A rocking shaft slides a cutting blade to and fro in a rice machine. Three identical arms sit on it: two push the blade, and one outside the wall takes the drive rod.

- Shaft: 10 mm, ground, swinging about 37°. The arms must stay in line with each other for life.
- Each arm is fixed by a 4 mm grooved pin, 22 mm long, across the shaft.
- At 40 mm from the shaft's axis each arm carries a 4 mm shoulder screw with an M3 thread 7 mm long, parallel to the shaft.
- Force at that screw: up to 108 N, square to the arm
- Salt, vinegar and daily washing
- Need: 3,000 a year

The shape is flat, so the arm is cut by laser from stainless plate, then reamed, tapped and drilled through its edge for the cross pin. No bending or welding is needed.

The cross pin sets the thickness. A 4 mm pin through the edge of an 8 mm plate keeps 2 mm of steel on both sides, and 8 mm also takes the full 7 mm of M3 thread. The boss round the shaft is 22 mm across, the length of the pin.

The pin holds the arm's angle without relying on friction. At 108 N × 40 mm = 4.3 N·m it carries 430 N at each side of the shaft, 34 MPa in shear.

From the boss the arm tapers from 14 to 10 mm at the screw. Bending at the boss's edge is only about 13 MPa, so stiffness is ample.

CAD program (CadQuery, mm):

```python
"""Shutter arm."""

import math
import cadquery as cq

ARM = 40
ARM_T = 8

# Two circles and their common tangents.
spread = math.acos((15 - 10) / 2 / ARM)
across, along = math.sin(spread), math.cos(spread)

lever = (
    cq.Workplane("XY")
    .moveTo(7.5 * across, -7.5 * along)
    .lineTo(5 * across, -ARM - 5 * along)
    .threePointArc((0, -ARM - 5), (-5 * across, -ARM - 5 * along))
    .lineTo(-7.5 * across, -7.5 * along)
    .close()
    .extrude(ARM_T)
)

arm = (
    cq.Workplane("XY")
    .circle(22 / 2)
    .extrude(ARM_T)
    .union(lever)
    .faces(">Z")
    .workplane(origin=(0, 0, ARM_T))
    .hole(10)
    .pushPoints([(0, -ARM)])
    .hole(3)
)

# The bore has a lead-in at the bottom.
arm = arm.faces("<Z").edges(cq.selectors.NearestToPointSelector((0, 0, 0))).chamfer(0.4)

cross_hole = cq.Workplane("YZ").center(0, ARM_T / 2).circle(4 / 2).extrude(12, both=True)

result = arm.cut(cross_hole)
```
